A water-cooled band is clamped round a sputter head by drawing its two ends together. A shutter shaft runs through the gap between the ends, so the screws can't go straight across. This piece sits in the gap and is what they pull on.

Datum: the head's axis and the band's mid-height; x points out through the gap.
- The shaft, 13 mm across, stands parallel to the axis at x = 124 mm and must turn freely.
- A bar on each band end lies from 25 to 43 mm either side of the middle. Three M4 screws, 35 mm long, pass through the bars at x = 112 mm, at heights of −16, 0 and 16 mm. Their heads seat 38 mm from the middle; the middle one comes from the opposite side to the others.
- The head reaches x = 100 mm. Cooling tubes turn back beside the gap at heights of ±41 mm, and one, 6.35 mm across, runs upright with its axis at x = 105.7 mm, 13.3 mm from the middle.
- Vacuum, warm. 24 a year.

The block must let the shaft through and give three screws a thread just beside it. The shaft's hole is 14.5 mm, which leaves 0.75 mm all round when the two ends aren't drawn in quite equally. The screw line lies 12 mm nearer the head, so 2.75 mm of metal stays between thread and hole.

The block is 18 mm wide. A 35 mm screw seated 38 mm out ends 3 mm from the middle, so it has 6 mm of thread, one and a half diameters. The M4 threads run right through, so either side can be used, and no gas is trapped in a blind hole.

It reaches from x = 108 to 134 mm, clear of the head, and is 52 mm high, between the cooling tubes. Its outer face is plain: no screw or pin comes in from that side, so a cross hole there would be drilled for nothing.

It is 304 for the vacuum, sawn from 30 × 20 mm flat bar, milled to 26 × 18 mm, and drilled and tapped in a jig.

CAD program (OpenSCAD, mm):

```openscad
// Tension block. The tension screws pull both ends of the band toward it; the shutter shaft passes through.

$fn = 96;

ARM = 124;  // axis to the shutter shaft
SHAFT_HOLE = 14.5;
BAR_X = 107;
BAR_T = 10;
TENSION_Z = [-16, 0, 16];
GUIDE = [108, 134, 18, 52];

TENSION_X = BAR_X + BAR_T / 2;

x0 = GUIDE[0];
x1 = GUIDE[1];
width = GUIDE[2];
high = GUIDE[3];
eps = 0.01;

module block(x0, x1, y0, y1, z0, z1) {
    translate([x0, y0, z0])
        cube([x1 - x0, y1 - y0, z1 - z0]);
}

difference() {
    block(x0, x1, -width / 2, width / 2, -high / 2, high / 2);

    translate([ARM, 0, 0])
        cylinder(d = SHAFT_HOLE, h = high + 2 * eps, center = true);

    for (z = TENSION_Z)
        translate([TENSION_X, 0, z])
            rotate([90, 0, 0])
                cylinder(d = 4, h = width + 2 * eps, center = true);
}
```
